In a small ball carriage, each row makes a half turn inside a plastic end cap. The part wanted is the inner wall of that turn. The datum is the turn's axis, which lies in the body's flat end face.

- Balls of 2.381 mm follow a centre-line radius of 2.4 mm at up to 1 m/s, through a passage 2.7 mm in diameter.
- The cap offers a half-round seat of 1.5 mm radius and 3.5 mm length along the axis. The guide must stay in it while the cap is handled.
- The body's end face closes the open side.
- Oil arrives at one end of the seat, against the body's face, and must reach both ends of the turn.
- Wells 1.8 mm wide extend the seat by 0.55 mm at each end.
- Assemblers can't be expected to orient so small a part.
- 400,000 a year.

A half-cylinder with a ball groove round it does the job. The groove follows the 2.7 mm passage, so its waist has a radius of 2.4 − 1.35 = 1.05 mm and clears the balls by 0.16 mm.

Acetal suits rolling and sliding balls, and has enough give for a press fit. The guide is 3.58 mm long in a 3.5 mm seat, so its ends grip. Its 1.51 mm radius stands 0.01 mm proud, and the body squeezes it home. Chamfers of 0.15 mm start it into the seat.

Both ends are alike, so it fits either way round, and the gate mark always falls in a well. A cross of grooves in the flat back, 0.8 mm wide and 0.3 mm deep, takes oil from either end to both sides of the turn. Nothing is undercut along the mould's draw, which matters with 400,000 to eject each year.

CAD program (FreeCAD, mm):

```python
"""Return guide. Inner wall of a ball turn, pressed into the cap either way round"""

import math

import FreeCAD as App
import Part
from FreeCAD import Vector

TURN_R, TURN_D = 2.4, 2.7
DUCT_W, DUCT_DEPTH, DUCT_DRAFT = 0.8, 0.3, 15
SEAT_R, SEAT_H, GUIDE_LEAD = 1.5, 3.5, 0.15
GUIDE_R, GUIDE_H = SEAT_R + 0.01, SEAT_H + 0.08  # the seat's ends grip the guide, and the body squeezes it home


def oil_cross():
    """Grooves in the return guide's back, from the cap's well to both ends of the turn"""
    w = DUCT_W / 2
    inset = DUCT_DEPTH * math.tan(math.radians(DUCT_DRAFT))

    # The draft rounds the four inner corners into cones
    middle = Part.makeBox(DUCT_W, DUCT_W, DUCT_DEPTH, Vector(-w, -w, 0))
    corner = Part.makeCone(0, inset, DUCT_DEPTH, Vector(w, w, 0))

    section = Part.Face(Part.makePolygon([
        Vector(-w, w, 0),
        Vector(w, w, 0),
        Vector(w - inset, w, DUCT_DEPTH),
        Vector(-w + inset, w, DUCT_DEPTH),
        Vector(-w, w, 0),
    ]))
    arm = section.extrude(Vector(0, (GUIDE_H + DUCT_W) / 2, 0))

    arms = []
    for angle in (0, 90, 180, 270):
        middle = middle.cut(corner.rotated(Vector(0, 0, 0), Vector(0, 0, 1), angle))
        arms.append(arm.rotated(Vector(0, 0, 0), Vector(0, 0, 1), angle))
    return middle.multiFuse(arms).removeSplitter()


# Half section, with the ball turn as an arc in its side
end = GUIDE_H / 2
turn_y = math.sqrt((TURN_D / 2) ** 2 - (TURN_R - GUIDE_R) ** 2)
outline = Part.makePolygon([
    Vector(GUIDE_R, turn_y, 0),
    Vector(GUIDE_R, end - GUIDE_LEAD, 0),
    Vector(GUIDE_R - GUIDE_LEAD, end, 0),
    Vector(0, end, 0),
    Vector(0, -end, 0),
    Vector(GUIDE_R - GUIDE_LEAD, -end, 0),
    Vector(GUIDE_R, -end + GUIDE_LEAD, 0),
    Vector(GUIDE_R, -turn_y, 0),
])
turn = Part.Arc(
    Vector(GUIDE_R, -turn_y, 0),
    Vector(TURN_R - TURN_D / 2, 0, 0),
    Vector(GUIDE_R, turn_y, 0),
).toShape()
profile = Part.Face(Part.Wire(outline.Edges + [turn]))

# Half a turn, over the top from +x to -x
guide = profile.revolve(Vector(0, 0, 0), Vector(0, -1, 0), 180)
guide = guide.cut(oil_cross()).removeSplitter()

result = guide
Part.show(result)
```
